The operator of a camera cart sits on a column that must be quick to remove. This part holds the column on the deck. 150 are needed a year.

Datum: the deck's top, on the column's axis.
- The deck has M10 threads at the corners of a 90 mm square around the axis. Their washers are 20 mm across.
- The column's end is a 50 mm cylinder that enters 50 mm deep. Above it a 53 mm shoulder rests on the part, more than 50 and up to 60 mm above the deck. Plain 50 mm poles must fit too.
- It is released and locked by hand, with an M8 lever on a 40 mm stud and an 11 mm spacer. The lever's arm is 80 mm long and must not foul the deck screws.
- Worst load: 1.96 kN, acting up to 100 mm off the axis.
- Outdoor use.

A flange 114 mm square and 12 mm thick takes the four deck screws. The rider's weight acts up to 43 mm outside the flange and pulls each far screw with 1.96 × 43 / 102 / 2 = 0.4 kN. On the flange stands a 72 mm boss, 51 mm high and bored 50.2 mm, whose rim carries the column's shoulder. A 50.1 mm bore would suit the column's turned end, but not every plain pole: drawn tube can measure 50.15 mm, 0.05 mm more than such a bore. On the turned end the jaws take up the difference.

A boss this thick would hardly close if it were only slit. One saw cut runs down through the lug, and a second, 17 mm above the deck, crosses under the clamp side. Together they free the jaws there, while the opposite wall stays whole and carries the rider's moment.

The clamp lug points at one corner of the flange and stops just short of the washer, so the lever lies between two screws. The part is milled from 6061-T6, with boss, flange and bore cut from above in one setting, and the seating face after them.

The model, in CadQuery:

```python
"""Seat adapter. Bolts to any square of the deck's grid. Two saw cuts free the clamp side of its boss."""

import cadquery as cq

LEAD = 0.5  # usual lead-in of a seat or thread
EDGE = 1  # chamfer on plates and arms
CORNER = 6.5
SLIT = 2  # saw cut of every clamp
TUBE_FIT = 0.2  # a clamp's bore over drawn tube, which may be 0.15 large
GRID_X = 45
GRID_Y = 90

SEAT_POLE_D, FLANGE_W, FLANGE_T, FLANGE_CLIP, BOSS_D, BOSS_H = 50, 114, 12, 4, 72, 51  # for a 50 mm pole
BOSS_THREAD = (16, -26.5)  # a spare M4 thread in the rim, closed by a button head
BOSS_LUG, BOSS_LUG_HALF, BOSS_SCREW, BOSS_TURN = 53, 15, (45, 40), -45  # the clamp is turned so that its lever lies between the flange's screws
BOSS_SAW_D, BOSS_SAW_Y, BOSS_SLIT_Z = 125, 72, 17

flange = (
    cq.Workplane("XY")
    .rect(FLANGE_W, FLANGE_W)
    .extrude(FLANGE_T)
    .edges("|Z")
    .chamfer(FLANGE_CLIP)
    .faces(">Z")
    .workplane(origin=(0, 0, 0))
    .rect(2 * GRID_X, GRID_Y, forConstruction=True)
    .vertices()
    .cskHole(11, 11 + 2 * LEAD, 90)
)

# The boss is drawn with its clamp towards +Y
lug = (
    cq.Workplane("XY", origin=(0, BOSS_LUG / 2, FLANGE_T))
    .rect(2 * BOSS_LUG_HALF, BOSS_LUG)
    .extrude(BOSS_H - FLANGE_T)
    .edges("|Z and >Y")
    .fillet(2)
)
boss = (
    cq.Workplane("XY", origin=(0, 0, FLANGE_T))
    .circle(BOSS_D / 2)
    .extrude(BOSS_H - FLANGE_T)
    .union(lug)
    .edges("|Z")
    .edges(cq.selectors.BoxSelector((-BOSS_LUG_HALF - 1, 1, 0), (BOSS_LUG_HALF + 1, BOSS_D / 2, BOSS_H)))
    .fillet(CORNER)
    .faces(">Z")
    .edges()
    .chamfer(EDGE)
)

saw_cut = cq.Workplane("XY", origin=(0, BOSS_SAW_Y, BOSS_SLIT_Z)).circle(BOSS_SAW_D / 2).extrude(SLIT)
slit = (
    cq.Workplane("XY", origin=(0, BOSS_LUG, BOSS_SLIT_Z + SLIT / 2))
    .rect(SLIT, 2 * BOSS_LUG)
    .extrude(BOSS_H)
)

# Clear as far as the slit, tapped M8 beyond it
clamp_hole = (
    cq.Workplane("XY", origin=(-BOSS_LUG_HALF, *BOSS_SCREW))
    .polyline([
        (0, 0),
        (0, 8.5 / 2 + LEAD),
        (LEAD, 8.5 / 2),
        (BOSS_LUG_HALF, 8.5 / 2),
        (BOSS_LUG_HALF, 8 / 2),
        (2 * BOSS_LUG_HALF, 8 / 2),
        (2 * BOSS_LUG_HALF, 0),
    ])
    .close()
    .revolve(360, (0, 0, 0), (1, 0, 0))
)

boss = boss.cut(saw_cut).cut(slit).cut(clamp_hole).rotate((0, 0, 0), (0, 0, 1), BOSS_TURN)

bore_d = SEAT_POLE_D + TUBE_FIT
result = (
    flange.union(boss)
    .faces(">Z")
    .workplane(origin=(0, 0, 0))
    .cskHole(bore_d, bore_d + 2 * LEAD, 90)
    # a blind thread runs on at its core size
    .faces(">Z")
    .workplane(origin=(0, 0, 0))
    .pushPoints([BOSS_THREAD])
    .cskHole(4, 4.6, 90, depth=10)
    .faces(">Z")
    .workplane(origin=(0, 0, 0))
    .pushPoints([BOSS_THREAD])
    .hole(3.3, 11.4)
)
```
